- Job: inside a pipette's grip, join the motor to a removable lower end that turns.
- Datum: inner face of the grip's floor, on the axis, up positive. The floor is 2 mm thick with a 17.2 mm hole.
- Below: an M17 x 1 nut clamps against the floor, thread from -2 to -12.5 mm. Wave washers, 15.6 mm outside, press up with 42 N at -10.5 mm.
- Turning stem: 11.95 mm journal up to 10.7 mm, 11.2 mm end at 12.5 mm. It may lift only 0.25 mm.
- Motor: 20 mm can seated at 37.5 mm, M10 x 1 bush 7 mm long, 8 mm sleeve reaching down to 8.5 mm.
- Ejector rod: 3 mm, 16.5 mm in front. Its buffer stops upwards at 9 mm; its 4.6 mm spring stands at 11.5 mm. Its foot passes 9.9 mm from the axis.
- Grip inside, at 9 mm: radius 10.5 about the axis, 6.3 about a point 15.1 in front.
- Loads: 48 N upwards from below, 40 N motor thrust.
- Quantity: 3,000 a year.

Motor, stem and nut must share one axis, so a single piece carries all three. It is moulded in PBT-GF30, which is stiff and takes up little water.

The nose carries the M17 thread. Above it a 19 mm shoulder rests on the grip's floor, so the nut clamps the floor between them. A 2.5 mm deck fills the grip's section and keeps the piece from turning. The deck guides the rod in a 3.3 mm hole, stops its buffer below and seats its spring above.

From the deck a tower, 15.6 mm tapering to 15 mm, rises to the motor and ends in the M10 thread.

A moulded bore needs draft, and a turning stem would rock in it. The bore is therefore reamed to 12 mm, leaving 0.05 mm of play. Above it a shoulder at 12.75 mm catches the stem after 0.25 mm of lift.

CAD program (build123d, mm):

```python
"""Backbone. The solid stands on its nose: z = 0 is 10.5 mm below the inner face of the grip's floor, z runs up and y to the front.
The constants for heights count from the bottom of the lower end, where that face is at 132.5."""

from math import acos, cos, radians, sin, tan
from build123d import *

WALL = 1.6
DRAFT = 1
PLAY = 0.1
STEM = 12
STEM_TOP = 145
STEM_STOP = STEM_TOP + 0.25
REAMED_Y = STEM_STOP - 0.7
FLANGE_TOP = 120.5
WASHERS = 3
WASHER_HIGH = 1.1
WASHER_THICK = 0.2
NUT_THREAD = 17
NOSE_Y = FLANGE_TOP + WASHER_HIGH + (WASHERS - 1) * WASHER_THICK
DECK_Y, DECK_THICK = 141.5, 2.5
MOTOR_Y = 170
MOTOR_THREAD = 10
MOTOR_BUSH = 7
GRIP_Y, HEAD_Y = 130.5, 212.5
EGG = [(GRIP_Y, 11.8, 7.8, 22.8), (HEAD_Y, 14, 8.8, 24.3)]
GRIP_FLOOR = 2
EJECTOR_Z = 16.5
EJECTOR_ROD = 3
CUT = Mode.SUBTRACT
UP = (Align.CENTER, Align.CENTER, Align.MIN)


def posts(places, d, z0, z1, mode=Mode.ADD, draft=DRAFT):
    """Feature: round bosses or holes that narrow from z0 to z1."""
    high = abs(z1 - z0)
    with Locations(*[Location((x, y, z0), (0 if z1 > z0 else 180, 0, 0)) for x, y in places]):
        if draft:
            Cone(d / 2, d / 2 - high * tan(radians(draft)), high, align=UP, mode=mode)
        else:
            Cylinder(d / 2, high, align=UP, mode=mode)


def holes(places, d, z0, z1):
    posts(places, d, z0, z1, CUT, 0)


def turned(*profile, start=0):
    """A solid of revolution about z from (diameter, height) corners; heights count from start."""
    with BuildPart() as solid:
        with BuildSketch(Plane.XZ):
            Polygon(*[(d / 2, z - start) for d, z in profile], align=None)
        revolve(axis=Axis.Z)
    return solid.part


def egg_sizes(y):
    return [a + (b - a) * (y - GRIP_Y) / (HEAD_Y - GRIP_Y) for a, b in zip(*EGG)][1:]


def egg(y, inset=0):
    """The grip's section at y."""
    rear, front, high = egg_sizes(y)
    centre = high - front
    lean = acos((rear - front) / centre)
    (x0, z0), (x1, z1) = [((r - inset) * sin(lean), c + (r - inset) * cos(lean)) for r, c in ((rear, 0), (front, centre))]
    with BuildSketch() as section:
        with BuildLine():
            ThreePointArc((-x0, z0), (0, inset - rear), (x0, z0))
            Line((x0, z0), (x1, z1))
            ThreePointArc((x1, z1), (0, high - inset), (-x1, z1))
            Line((-x1, z1), (-x0, z0))
        make_face()
    return section.sketch


def backbone_blank():
    """Carries the actuator and guides the ejector rod; its nose takes the coupling nut"""
    seat, deck = GRIP_Y + GRIP_FLOOR, DECK_Y + DECK_THICK
    with BuildPart() as bone:
        add(turned((0, NOSE_Y), (NUT_THREAD - 1, NOSE_Y), (NUT_THREAD, NOSE_Y + 0.5), (NUT_THREAD, seat), (19, seat), (19.2, DECK_Y), (15.6, DECK_Y), (15.6, deck),
                   (15, MOTOR_Y), (0, MOTOR_Y), start=NOSE_Y))
        with BuildSketch(Plane.XY.offset(DECK_Y - NOSE_Y)):
            add(egg(DECK_Y, WALL + PLAY))
            with Locations((0, EJECTOR_Z)):
                Circle(EJECTOR_ROD / 2 + 0.15, mode=CUT)
            split(bisect_by=Plane.ZX.offset(-9.8))  # a flat for the gate
        extrude(amount=DECK_THICK)
        add(turned((0, NOSE_Y), (STEM + 0.5, NOSE_Y), (STEM - 0.1, NOSE_Y + 0.4), (STEM - 0.56, STEM_STOP), (MOTOR_THREAD + 0.4, STEM_STOP), (MOTOR_THREAD, MOTOR_Y - MOTOR_BUSH),
                   (MOTOR_THREAD, MOTOR_Y), (0, MOTOR_Y), start=NOSE_Y), mode=CUT)
    return bone.part


with BuildPart() as bone:
    add(backbone_blank())
    holes([(0, 0)], STEM, 0, REAMED_Y - NOSE_Y)

result = bone.part
```
